Two steel posts on a driverless truck stand 760 mm apart, face to face, and a pair of these parts, one above the other, joins them and carries a control box of about 30 kg that may see 3 g. The box's back lies flat against the drive-end side and is held by M8 bolts put in from the fork side, 200 mm either side of the middle. Cables come out of each post through a slot 28 wide and 46 high, and have to get into the box 140 mm either side of the middle without showing; 300 a year, both alike.

Hidden cables and a flat seat for the box both point to rectangular tube. I take 60 x 40 x 3 mm section in S235, sawn to 760 mm and welded between the posts; its inside, 54 x 34 mm, takes in the posts' slots.

Strength is no issue. If the whole 900 N fell on the middle of one beam, the bending would be 900 x 760 / 4 = 171 Nm, or 20 MPa.

The bolts are the awkward part, since tightening them across a hollow tube would crush it. So the fork-side wall has a 14.5 mm hole for a spacer sleeve that bears on the far wall from inside, and only that wall has the 9 mm bolt hole.

The bolts sit 16 mm above the centreline, which leaves 36 mm under the sleeves for the cables. They leave through 30 mm holes in the wall facing the box.

The part in CadQuery (millimetres):

```python
"""Mast beam."""

import cadquery as cq

SIDES = (-1, 1)  # near, far
CLEAR = {3: 3.4, 4: 4.5, 5: 5.5, 6: 6.6, 8: 9, 10: 11, 12: 13.5}
WALL_WAY = 30
FRAME_W = 760
BEAM_W = 40
BEAM_H = 60
BEAM_WALL = 3
BEAM_BOLT_Y, BEAM_BOLT_RISE, BEAM_WAY_Y, BEAM_SLEEVE = 200, 16, 140, 14  # the cables pass under the bolts

bore = (
    cq.Workplane("XY")
    .box(BEAM_W - 2 * BEAM_WALL, FRAME_W, BEAM_H - 2 * BEAM_WALL)
    .edges("|Y")
    .fillet(BEAM_WALL)
)
beam = cq.Workplane("XY").box(BEAM_W, FRAME_W, BEAM_H).edges("|Y").fillet(2 * BEAM_WALL).cut(bore)

bolts = cq.Workplane("YZ").pushPoints([(s * BEAM_BOLT_Y, BEAM_BOLT_RISE) for s in SIDES])
ways = cq.Workplane("YZ").pushPoints([(s * BEAM_WAY_Y, 0) for s in SIDES])

result = (
    beam
    .cut(bolts.circle(CLEAR[8] / 2).extrude(BEAM_W))
    .cut(bolts.circle((BEAM_SLEEVE + 0.5) / 2).extrude(-BEAM_W))
    .cut(ways.circle(WALL_WAY / 2).extrude(BEAM_W))
)
```
